Outer skin for the right side of a plastering machine's carriage, hosed down daily. Datum: floor midway between the masts, carriage down; X to the right, Y toward the wall, Z up, in mm.

- It closes the front corner against a front skin on y −225, and the top against a deck that ends at x 466 with its surface at z 380.
- Its lower edge is level with the bottom skin, z 198.8.
- It must cover the end of a rear wall at y 258, and stay short of a moving blade at y 350.
- M6 fixings: a post ending at x 498.5, at y 231, z 243; two lugs with tops at z 378.5, at x 480, y −150 and −34.
- An arm, x 488.4 to 496.3, with 0.75 of end play either way, swings beside the frame and stands up through the deck's level from y 34 rearward.
- The carriage may be 1,000 wide at the skins.
- 200 a year, right hand only.

Daily hosing and wet mortar decide the material: 1.52 mm stainless 304, laser-cut and folded, with no paint to chip.

The side face lies at x 500, which uses the width allowed and leaves about 2 mm to the swinging arm, or 1.4 mm when the arm's end play is taken up outward. It runs from y −245 to 270, past the rear wall's end. At the front it folds round the corner and back to the front skin, so its upright cut edge faces the wall and not the operator.

A 33.5 mm top flange reaches to within 0.5 mm of the deck and lies level with it. It stops at y 30, because the arm comes up through that strip from y 34. The front fold ends about 2 mm below the top flange, so the two folds do not foul each other at the corner. The top flange's front end shows above the fold there, a cut edge toward the operator, so the blank is deburred all round before it is folded.

Three 6.6 mm holes take the screws, two in the top and one at the rear of the side. With them out, the panel lifts off for access to the drive.

The model, in build123d:

```python
"""Right panel."""

from math import atan2, cos, degrees, pi, radians, sin
from build123d import *

T_SKIN = 1.52
T_WALL = 3.04
T_SEAT = 9.53
CLEAR = {4: 4.5, 6: 6.6, 8: 9, 10: 10.5, 12: 13, 16: 17}
CASTER_H = 150
RAIL_H = 31.75
RAIL_Z = CASTER_H + T_SEAT
RAIL_TOP = RAIL_Z + RAIL_H
BODY_X = 500
BODY_FRONT = -245
BODY_REAR = 270
DECK_Z = 380
DECK_X = 466
PANEL_Y = -225
BUFFER_H = 9
FRAME_Z = RAIL_TOP + BUFFER_H + T_WALL
WALL_LOW = FRAME_Z - T_WALL
SKIN_LOW = WALL_LOW - T_SKIN
SIDE_SCREW, SIDE_TOP_X, SIDE_TOP_YS, SIDE_TOP_END = (231, 243), 480, (-150, -34), 30
CUT = Mode.SUBTRACT


def polar(r, angle, about=(0, 0)):
    return about[0] + r * cos(radians(angle)), about[1] + r * sin(radians(angle))


def side(x=0):
    """Side view: (y, z), extruded toward +X."""
    return Plane.YZ.offset(x)


def front(y=0):
    """Front view: (x, z), extruded toward -Y."""
    return Plane.XZ.offset(-y)


def plan(z=0):
    return Plane.XY.offset(z)


def outline(plane, points):
    """A closed sketch; a third number rounds that corner."""
    with BuildSketch(plane) as sketch:
        Polygon(*[p[:2] for p in points], align=None)
        for x, y, r in (p for p in points if len(p) == 3 and p[2]):
            fillet(sketch.vertices().sort_by_distance((x, y, 0))[0], r)
    return sketch.sketch


def folded(line, t, r=None):
    """Section of a bent sheet that lies to the left of the line, with inside radius r."""
    r = r or t
    ways = [atan2(b[1] - a[1], b[0] - a[0]) for a, b in zip(line, line[1:])]
    near, far = [], []
    for point, a, b in zip(line, ways[:1] + ways, ways + ways[-1:]):
        turn = (b - a + pi) % (2 * pi) - pi
        radii = (0, 0) if abs(turn) < 1e-6 else (r + t, r) if turn > 0 else (r, r + t)
        near.append((*point, radii[0]))
        far.append((*polar(t / cos(turn / 2), degrees(a + turn / 2) + 90, point), radii[1]))
    return near + far[::-1]


def prism(plane, points, depth, mode=Mode.ADD):
    extrude(outline(plane, points), amount=depth, dir=plane.z_dir, mode=mode)


def bosses(plane, points, d, depth, mode=Mode.ADD):
    with BuildSketch(plane) as sketch:
        with Locations(*points):
            Circle(d / 2)
    extrude(sketch.sketch, amount=depth, dir=plane.z_dir, mode=mode)


def holes(plane, points, d, depth):
    bosses(plane, points, d, depth, CUT)


x, top, start = BODY_X, DECK_Z - 2 * T_SKIN - 0.5, BODY_FRONT + 2 * T_SKIN + 0.5
with BuildPart() as p:
    prism(plan(SKIN_LOW), folded([(DECK_X + 0.5, PANEL_Y), (DECK_X + 0.5, BODY_FRONT), (x, BODY_FRONT), (x, BODY_REAR)], T_SKIN), top - SKIN_LOW)
    prism(front(SIDE_TOP_END), folded([(x, SKIN_LOW), (x, DECK_Z), (DECK_X + 0.5, DECK_Z)], T_SKIN), SIDE_TOP_END - start)
    holes(side(x), [SIDE_SCREW], CLEAR[6], -T_SKIN)
    holes(plan(DECK_Z), [(SIDE_TOP_X, y) for y in SIDE_TOP_YS], CLEAR[6], -T_SKIN)

result = p.part
```
